Close the rear of the robot's electrics base and carry its connections. Datum: mid-width, 48 mm above the base's underside; (x, z), mm.

- Base: 480 wide, z = −48 to 72. M5 threads at (±233, −36), (±233, 62), (±44, 40).
- Deck flanges: M3 nuts at x = ±69 and ±199, z = 61.
- Above the deck, a cover 128 wide starts at z = 83 with a leg 12 wide at each side; between the legs it is hollow up to z = 87.5. Close the gap below it.
- Mains inlet at (170, 0): body 27 wide x 47 high, M3 screws 20 to either side.
- 60 mm fan at (−130, 0): M4 on a 50 mm square.
- Second air opening near x = 95, beside the supplies.
- M12 cable glands at x = −194, 132, 212, z = 0.
- M4 earth stud at (72, 35).

No finger may enter the air openings. Plugging pushes about 50 N. Workshop air; 30 a year.

Mains voltage sits behind this panel, so I want earthed metal that takes a pressed-in stud: 2 mm steel DC01, laser cut flat and powder coated, with the stud's pad masked. All openings come from the one cut, so their number costs little.

The blank is 480 x 120 mm. A tongue 128 mm wide rises a further 10.5 mm and ends 0.5 mm below the cover's legs, which closes the gap there without another piece. Between the legs a slit of 104 x 5 mm stays open into the cover's hollow. It is too low for a finger, but the gap is not closed there as asked: over its middle 100 mm the tongue must rise another 4.5 mm, to z = 87, which leaves 0.5 mm above it and 2 mm to each leg.

Air passes through seven slots at the fan and seven at x = 95. Each is 4 mm wide, too narrow for a finger, and 38 mm long, at 7 mm pitch. The inlet's window is 27.5 x 47.5 mm, 0.5 mm larger than its body. The deck's holes are 3.7 mm for M3, which leaves some play for the bent flanges. Edges are broken before coating.

The part in CadQuery (millimetres):

```python
"""Rear panel. Drawn flat, from inside: y is the brief's z, and the outer face lies on z = 0."""

import cadquery as cq

BOTH = (-1, 1)
CLEAR = {3: 3.4, 4: 4.5, 5: 5.5, 6: 6.6, 8: 9}
STUD_D = 4
FLOOR_Z = 750
BASE_W = 480
DECK_Z = 890
MOUNT_H = 20
BED_T = 6
BED_Z = FLOOR_Z + MOUNT_H + BED_T
SIDE_H = DECK_Z - BED_Z
SIDE_PORTS = [(-7, 6), (-7, SIDE_H - 10)]
DECK_X = 134
DECK_NUT_X = 65
DECK_NUT_DROP = 11
PANEL_T = 2
Y_BED_Z = 864
Y_BED_PORTS = [(s * 44, -6) for s in BOTH]
COVER_W, COVER_Z, COVER_H = 128, 909, 8
PANEL_STUD = (72, 35)
PANEL_Z, GLAND_HOLE = 818, 12.2
INLET_X = 170
INLET_SCREW = 20
FAN_X = -130
FAN_HOLES = 50
VENT_X = 95
VALVE_LEAD_X = -194
BOND_X = 132
CONTROL_X = 212


def grid(dx, dy, at=(0, 0)):
    """The four corners of a hole pattern."""
    return [(at[0] + sx * dx / 2, at[1] + sy * dy / 2) for sx in BOTH for sy in BOTH]


def rounded_plate(width, height, radius, at):
    return (
        cq.Workplane("XY")
        .box(width, height, PANEL_T, centered=(True, True, False))
        .edges("|Z")
        .fillet(radius)
        .translate((at[0], at[1], 0))
    )


PANEL_SCREWS = [(s * (BASE_W / 2 + x), BED_Z + z - PANEL_Z) for s in BOTH for x, z in SIDE_PORTS] + [
    (x, Y_BED_Z + z - PANEL_Z) for x, z in Y_BED_PORTS
]
DECK_SCREWS = [(s * DECK_X + k * DECK_NUT_X, DECK_Z - DECK_NUT_DROP - PANEL_Z) for s in BOTH for k in BOTH]

blank = rounded_plate(BASE_W, SIDE_H + BED_T, 2, (0, (DECK_Z + BED_Z - BED_T) / 2 - PANEL_Z))
# fills the gap between the deck and the centre cover
tab = rounded_plate(COVER_W, 2 * (COVER_Z - COVER_H - DECK_Z) - 1, 2, (0, DECK_Z - PANEL_Z))
# IEC 60320 C14 inlet with switch and fuse
inlet = rounded_plate(27.5, 47.5, 2, (INLET_X, 0))

panel = (
    blank.union(tab)
    .cut(inlet)
    .faces(">Z")
    .workplane(origin=(0, 0, PANEL_T))
    .pushPoints(PANEL_SCREWS)
    .hole(CLEAR[5])
    .pushPoints(DECK_SCREWS)
    .hole(CLEAR[3] + 0.3)
    .pushPoints([PANEL_STUD])
    .hole(STUD_D)
    .pushPoints([(INLET_X + s * INLET_SCREW, 0) for s in BOTH])
    .hole(CLEAR[3])
    .pushPoints(grid(FAN_HOLES, FAN_HOLES, (FAN_X, 0)))
    .hole(CLEAR[4])
    .pushPoints([(x, 7 * k) for x in (FAN_X, VENT_X) for k in range(-3, 4)])
    .slot2D(34 + 4, 4)
    .cutBlind(-PANEL_T)
    .pushPoints([(x, 0) for x in (VALVE_LEAD_X, BOND_X, CONTROL_X)])
    .hole(GLAND_HOLE)
)

result = panel
```
